A mecanum wheel rolls on eight free-turning rollers, and this is the running surface of one of them. The wheel must roll as a 75 mm circle. Each roller's axis lies 29.2 mm from the wheel's axis and at 45° to it. Measured from the roller's middle, the core is 8.5 mm in diameter and ends at ±18 mm; it has grooves 1.5 mm wide and 0.75 mm deep at ±4 and ±12 mm. The wheel's fixed lugs begin at ±19.1 mm. One roller at a time carries up to 70 N plus the drive force, on smooth indoor floors that must not be scratched. Sixteen thousand are needed a year.

The surface has to grip a smooth floor and stay on its core under slanting drive forces. Natural rubber, moulded directly on the core, flows into the four grooves and locks there along the axis.

The shape follows from the wheel. At the middle the radius is 37.5 - 29.2 = 8.3 mm, so the crown is 16.6 mm. Towards the ends the slanted axis moves away from the wheel's centre, and the roller must thin to about 12 mm to stay on the 75 mm circle. An arc from 16.6 down to 11.8 mm does this closely and leaves 1.65 mm of rubber at the ends.

The length is 35 mm, so 0.5 mm of core stays bare at each end for the mould to seal on. A seamless hand-over to the next roller would need about 18.7 mm each way, more than the core offers, so a slight ripple remains to be tested. The ends have 0.5 mm radii. The mould parts lengthwise and leaves two seams 0.08 mm high.

The model, in OpenSCAD:

```openscad
// Roller tyre.

$fn = 96;

WHEEL_R = 37.5;
ROLLER_PITCH_R = 29.2;
TYRE_L = 35;
TYRE_D = 2 * (WHEEL_R - ROLLER_PITCH_R);
TYRE_END_D = 11.8;
TYRE_EDGE = 0.5;
CORE_D = 8.5;
SEAM_W = 0.3;
SEAM_H = 0.08;
CORE_KEYS = [-12, -4, 4, 12];  // grooves that lock the tyre on its core
CORE_KEY_W = 1.5;
CORE_KEY_DEPTH = 0.75;
ARC_STEPS = 48;
eps = 0.01;

// Half the section of a tyre, solid to its axis.
module barrel(proud = 0) {
    end = TYRE_END_D / 2 + proud;
    crown = TYRE_D / 2 + proud;
    rise = crown - end;
    r = (pow(TYRE_L / 2, 2) + pow(rise, 2)) / (2 * rise);
    a = asin(TYRE_L / 2 / r);
    polygon([
        [0, -TYRE_L / 2],
        for (i = [0 : ARC_STEPS])
            let (t = a * (2 * i / ARC_STEPS - 1))
            [crown - r + r * cos(t), r * sin(t)],
        [0, TYRE_L / 2]
    ]);
}

module core_keys() {
    for (z = CORE_KEYS)
        translate([CORE_D / 2, z])
            square([2 * CORE_KEY_DEPTH, CORE_KEY_W], center = true);
}

module seams() {
    rotate([90, 0, 0])
        linear_extrude(height = SEAM_W, center = true)
            difference() {
                intersection() {
                    union() {
                        barrel(SEAM_H);
                        mirror([1, 0]) barrel(SEAM_H);
                    }
                    square([2 * TYRE_D, TYRE_L - 4 * TYRE_EDGE], center = true);
                }
                square([CORE_D + 1, TYRE_L], center = true);
            }
}

module tyre() {
    rotate_extrude() {
        difference() {
            offset(r = TYRE_EDGE) offset(delta = -TYRE_EDGE) barrel();
            square([CORE_D, TYRE_L + 2 * eps], center = true);
        }
        core_keys();
    }
    seams();
}

tyre();
```
